The viewing window in our cabinet's door is closed by a flap, and this is the visible face of it. It should continue the door's rounded front, with no sharp edges.

Datum: the flap's level turning axis, flap shut, in mm. The flap lies in a recess of the door: half-width 102 at height 8.5 and 74 at height 104.5, floor 10 behind the axis, sides opening outward by 10°. The door's face round it is a dome of 1,100 radius, highest at height 6.5, where it is 7 in front of the axis; at the middle of the recess's upper edge it is only about 2.4 in front.

A 1.2 plate closes the back, its rear face 5 behind the axis, and carries the hinge load. Two arms, 3 thick at x ±40, leave through the lower edge. Fixing posts are cemented inside.

People push the face with about 7 N to release it. It is touched daily with gloved hands. 250 a year.

A shallow domed cover at 250 a year does not repay an injection mould, so I vacuum form it from 2 mm ABS, trim it and paint it. The wall comes out at about 1.6 mm. The plate behind carries the load; the skin only passes on the 7 N push.

Forming asks for draft and round edges: the sides lean by 3° and meet the face with a 4 mm radius, which also suits the hand.

The outline is 194 mm wide at the bottom, 143 mm at the top and 88 mm high. That leaves at least 3.5 mm below, 4.5 mm above and about 4 mm at the sides in the recess.

The face is a dome of 900 mm radius, 7.5 mm in front of the axis at its highest, so it lies nearly flush with the door along the lower edge. The door's dome is highest there and falls away toward the top, where the flap stands about 3 mm proud. There it fails to continue the door's curve, as the brief asks; the 4 mm radius only keeps the step round. The face must be changed to the door's own dome: 1,100 mm radius, highest at height 6.5, 7 mm in front of the axis. The upper fixing posts then come out about 1.7 mm shorter and need shorter screws. The rim ends 5 mm behind the axis, level with the plate's rear face.

Two notches 5 mm wide and 3.5 mm deep in the lower edge give the arms 1 mm on each side.

The part in FreeCAD (millimetres):

```python
"""Flap skin, lying face up: the origin is on the turning axis, y is the height on the shut flap and z points out of the door."""

import math

import FreeCAD as App
import Part
from FreeCAD import Vector

rim_draft = 3
flap_rim = [(97, 12, 8), (71.5, 100, 8)]
flap_back = -5
flap_wall = 1.6
flap_r, flap_apex, flap_crown = 900, 35.5, 7.5
arm_x = 40
slot_w = 5
notch_reach = 3.5


def rounded(inset, z):
    """The rim's outline at level z, mirrored from its right half."""
    (x1, y1, r1), (x2, y2, r2) = flap_rim
    lean = math.atan2(x1 - x2, y2 - y1)
    a = math.degrees(lean)
    # centres of the corner arcs, which every inset shares
    cx1 = x1 - r1 * (1 + math.sin(lean)) / math.cos(lean)
    cx2 = x2 - r2 * (1 - math.sin(lean)) / math.cos(lean)
    corners = [
        (cx1, y1 + r1, r1, -90, a),
        (cx2, y2 - r2, r2, a, 90),
        (-cx2, y2 - r2, r2, 90, 180 - a),
        (-cx1, y1 + r1, r1, 180 - a, 270),
    ]
    arcs = [
        Part.makeCircle(r - inset, Vector(x, y, z), Vector(0, 0, 1), start, end)
        for x, y, r, start, end in corners
    ]
    edges = []
    for i, arc in enumerate(arcs):
        edges.append(Part.makeLine(arcs[i - 1].Vertexes[-1].Point, arc.Vertexes[0].Point))
        edges.append(arc)
    return Part.Wire(edges)


def drafted(inset, level, angle):
    height = 72
    top_inset = inset + height * math.tan(math.radians(angle))
    return Part.makeLoft([rounded(inset, level), rounded(top_inset, level + height)], True, True)


def brow(form):
    """The edges where a form's sides meet its face."""
    foot = flap_back + 0.1
    return [e for e in form.Edges if min(v.Z for v in e.Vertexes) > foot]


def flap_form(inset):
    # the sphere's poles lie along y and its seam towards +x, clear of the face
    ball = Part.makeSphere(flap_r - inset)
    ball.Placement = App.Placement(
        Vector(0, flap_apex, flap_crown - flap_r), App.Rotation(Vector(1, 0, 0), 90)
    )
    form = drafted(inset, flap_back, rim_draft).common(ball)
    return form.makeFillet(4 - inset, brow(form))


def notch(x):
    """A round-ended slot through the lower wall, for an arm."""
    y = flap_rim[0][1]
    r = slot_w / 2
    y_end = y + notch_reach - r
    right, left = Vector(x + r, y_end, -10), Vector(x - r, y_end, -10)
    arc = Part.Arc(right, Vector(x, y + notch_reach, -10), left).toShape()
    sides = Part.makePolygon([
        left,
        Vector(x - r, y - notch_reach, -10),
        Vector(x + r, y - notch_reach, -10),
        right,
    ])
    return Part.Face(Part.Wire([arc] + sides.Edges)).extrude(Vector(0, 0, 20))


# the wall between two forms, open at the back
shell = flap_form(0).cut(flap_form(flap_wall))
for x in (-arm_x, arm_x):
    shell = shell.cut(notch(x))

result = shell
Part.show(result)
```
